A spraying drone stands on two tubular skids, and this fitting joins a leg to one of them. The datum is where the two axes cross, at right angles.

- Skid: 16 mm tube, running through without a break, with a 3.2 mm cross hole at the datum.
- Leg: 18 mm tube with 1 mm wall, its end 11 mm from the datum, with a 3.2 mm cross hole at 28 mm. Both holes are square to the plane of the two tubes.
- Room: the skid rests on 32 mm round foam sleeves, so the ground is 16 mm below its axis. One sleeve starts 20 mm along the skid from the datum, and another fitting starts 66 mm up the leg.
- Load: hard landings push 200 N upward through the skid. The leg leans 21° from upright.
- A bent tube must come out with hand tools.
- Mud, fertiliser, stones. 2,000 a year.

Two crossing sockets with bolt holes would be slow to machine, and 2,000 a year justify a mould. PA6-GF30 is tough against stones and doesn't corrode in fertiliser.

Both arms of the tee are 25 mm round, which leaves walls of about 3.5 mm at the leg and 4.5 mm at the skid. With the foam unsqueezed they are 3.5 mm clear of the ground; a hard landing can use that up, and the wall under the skid then meets the stones. Flats 24 mm apart give bolt heads and nuts a level seat. A 1.5 mm fillet eases the corner where the arms cross.

The tee grips 40 mm of skid and reaches 40 mm up the leg. The seats have 0.1 mm of play and a lead-in at each mouth, so tubes slide in by hand. The leg stands on a shoulder, which takes the landing's 190 N along it, so the M3 bolt only keeps it in.

Slides form the bores. The seats are then sized, and the bolt holes drilled in a jig.

The model, in CadQuery:

```python
"""Skid tee."""

import math
import cadquery as cq


def tan(degrees):
    return math.tan(math.radians(degrees))


PLAY = 0.1  # on the diameter of both tubes' seats
LEAD = 0.5  # lead-in chamfers
BLEND = 1.5
CROSS_HOLE = {3: 3.2, 4: 4.2}  # bolts that locate a tube
SKID_D = 16
LEG_D = 18
FITTING_D, FITTING_FLATS, LEG_WAY = 25, 24, 15
SKID_TEE_L, SKID_TEE_H, SKID_TEE_STOP, SKID_TEE_BOLT = 40, 40, 11, 28
THROUGH = 200


def half_section(points):
    """The outline of a turned shape, as (radius, z)."""
    return cq.Workplane("XZ").polyline(points).close()


def round_with_flats(d, flats, plane="XY"):
    r, x = d / 2, flats / 2
    y = math.sqrt(r**2 - x**2)
    return (
        cq.Workplane(plane)
        .moveTo(x, -y)
        .lineTo(x, y)
        .threePointArc((0, r), (-x, y))
        .lineTo(-x, -y)
        .threePointArc((0, -r), (x, -y))
        .close()
    )


def bore_lead(d, at, outward):
    """The lead-in at the mouth of a bore."""
    inward = cq.Vector(*outward) * -1
    return cq.Workplane(obj=cq.Solid.makeCone(d / 2 + LEAD, d / 2, LEAD, cq.Vector(*at), inward))


LEG_SEAT = (LEG_D + PLAY) / 2


def leg_seat(way):
    """A leg's seat from z = 0 up, and the narrower way behind its drilled shoulder."""
    r = LEG_WAY / 2
    return half_section(
        [(0, -way), (r, -way), (r, (r - LEG_SEAT) / tan(59)), (LEG_SEAT, 0), (LEG_SEAT, THROUGH), (0, THROUGH)]
    ).revolve(360, (0, 0), (0, 1))


def skid_tee_body():
    skid = round_with_flats(FITTING_D, FITTING_FLATS, "XZ").extrude(SKID_TEE_L / 2, both=True)
    leg = round_with_flats(FITTING_D, FITTING_FLATS).extrude(SKID_TEE_H)
    return skid.union(leg).edges("%ELLIPSE").fillet(BLEND)


tee = (
    skid_tee_body()
    .cut(cq.Workplane("XZ").circle((SKID_D + PLAY) / 2).extrude(THROUGH / 2, both=True))
    .cut(leg_seat(SKID_TEE_STOP).translate((0, 0, SKID_TEE_STOP)))
    .cut(bore_lead(2 * LEG_SEAT, (0, 0, SKID_TEE_H), (0, 0, 1)))
)
for end in (-1, 1):
    tee = tee.cut(bore_lead(SKID_D + PLAY, (0, end * SKID_TEE_L / 2, 0), (0, end, 0)))

cross_holes = (
    cq.Workplane("YZ")
    .pushPoints([(0, 0), (0, SKID_TEE_BOLT)])
    .circle(CROSS_HOLE[3] / 2)
    .extrude(THROUGH / 2, both=True)
)

result = tee.cut(cross_holes)
```
